Please design the lever that clamps a camera's release plate on its deck. Datum: the lever's pivot axis at the deck's top, with the plate toward +y and angles counted from +x.

The plate's edge is 12.1 mm from the pivot at deck level, and recedes at 30 degrees from vertical. The plate is 9 mm thick and reaches 26 mm to either side of the pivot, with the camera 2 mm higher. The lever must press it down as well as back, and may not creep open under load. It opens clockwise by 120 degrees, and should be able to close up to 19 degrees beyond nominal to take up wear.

The pivot pin's end is 5.06 mm, knurled. A 3 mm stop pin sits at radius 7 mm, 58 degrees, and reaches 2 mm into the deck. A 3 mm catch pin sits at radius 17 mm, -4 degrees, ending 1 mm above the deck. Until it is turned aside, the deck's catch stops this pin after 3 degrees of opening. The deck's edge stays within 26.5 mm of the pivot along the handle's sweep.

A torsion spring on the pivot pin swings it shut, and a thumb presses it home; the camera weighs up to 4 kg. Output: 200 a year, for outdoor use.

A cone set off-centre does both jobs. Its side leans at 30 degrees like the plate's edge, so it overhangs the edge and presses it down while it pushes it back. The cone is 3 mm high and 10 mm in radius at its top, with its centre 4.5 mm from the pivot at 58 degrees.

At nominal the push passes 2.4 mm to one side of the pivot. Friction at 12.1 mm then holds if it exceeds 0.87 x 2.4 / 12.1 = 0.17, which dry anodised aluminium should give. Closing further lowers that need. Wet or greasy faces may give less: the lever could then creep 3 degrees to the catch, which backs the cone off by 0.15 mm and leaves the plate held but loose. Try it wet and under load before the batch is made.

A 6 mm thick arm lies over the cone and ends level with the plate's top, clear of the camera. It reaches 43 mm for leverage. Beyond 30 mm it drops to 7 mm below the deck, which gives the thumb a face 16 mm high that swings past the deck's edge. A drop that started at 27 mm would meet the plate's lower edge at 15 degrees beyond nominal, short of the 19 asked for; from 30 mm it clears the plate by 0.8 mm at 19 degrees.

The lever is milled from 6061-T6 in two set-ups and anodised.

CAD program (CadQuery, mm):

```python
"""Cam lever. A self-locking eccentric cone wedges the plate down: the spring snaps it shut, and the thumb presses it home; the origin is on the pivot, at the deck."""

from math import acos, atan2, cos, degrees, hypot, radians, sin, tan
import cadquery as cq

BEVEL = 30
PIN_HOLE = 2.98
PIN_OUT = 2
CAM_R = 10
CAM_THROW = 4.5
CAM_PHASE = 58
CAM_H = 3
ARM_T, ARM_TIP, ARM_R, PADDLE_AT, PADDLE_DROP, STOP_AT = 6, (40, -2), 3, 30, 7, 7
PIVOT_END = 5
TOOTH = (17, -4)
CATCH_FLOOR = 0.6
SLOPE = tan(radians(BEVEL))


def polar(r, angle, x=0, y=0):
    return x + r * cos(radians(angle)), y + r * sin(radians(angle))


def teardrop(plane, centre, r, tip, tip_r):
    """Two circles joined by their tangents."""
    dx, dy = tip[0] - centre[0], tip[1] - centre[1]
    way = degrees(atan2(dy, dx))
    turn = degrees(acos((r - tip_r) / hypot(dx, dy)))
    left, right = way + turn, way - turn
    return (
        plane.moveTo(*polar(r, left, *centre))
        .threePointArc(polar(r, way + 180, *centre), polar(r, right, *centre))
        .lineTo(*polar(tip_r, right, *tip))
        .threePointArc(polar(tip_r, way, *tip), polar(tip_r, left, *tip))
        .close()
    )


CAM_CENTRE = polar(CAM_THROW, CAM_PHASE)
CAM_PINS = [(polar(STOP_AT, CAM_PHASE), -PIN_OUT), (polar(*TOOTH), CATCH_FLOOR + 0.4)]  # stop pin and the catch's tooth, with their lower ends

cam = teardrop(
    cq.Workplane("XY").workplane(offset=-PADDLE_DROP), CAM_CENTRE, CAM_R, ARM_TIP, ARM_R
).extrude(PADDLE_DROP + CAM_H + ARM_T)
cam = cam.cut(cq.Workplane("XY").box(50, 50, 20).translate((PADDLE_AT - 25, 0, CAM_H - 10)))

cone = cq.Solid.makeCone(CAM_R - CAM_H * SLOPE, CAM_R, CAM_H, pnt=cq.Vector(*CAM_CENTRE, 0))
cam = cam.union(cq.Workplane(obj=cone))

cam = cam.cut(cq.Workplane("XY").circle(PIVOT_END / 2).extrude(CAM_H + ARM_T))
for place, z in CAM_PINS:
    cam = cam.cut(
        cq.Workplane("XY", origin=(*place, z)).circle(PIN_HOLE / 2).extrude(CAM_H + ARM_T - z)
    )

result = cam
```
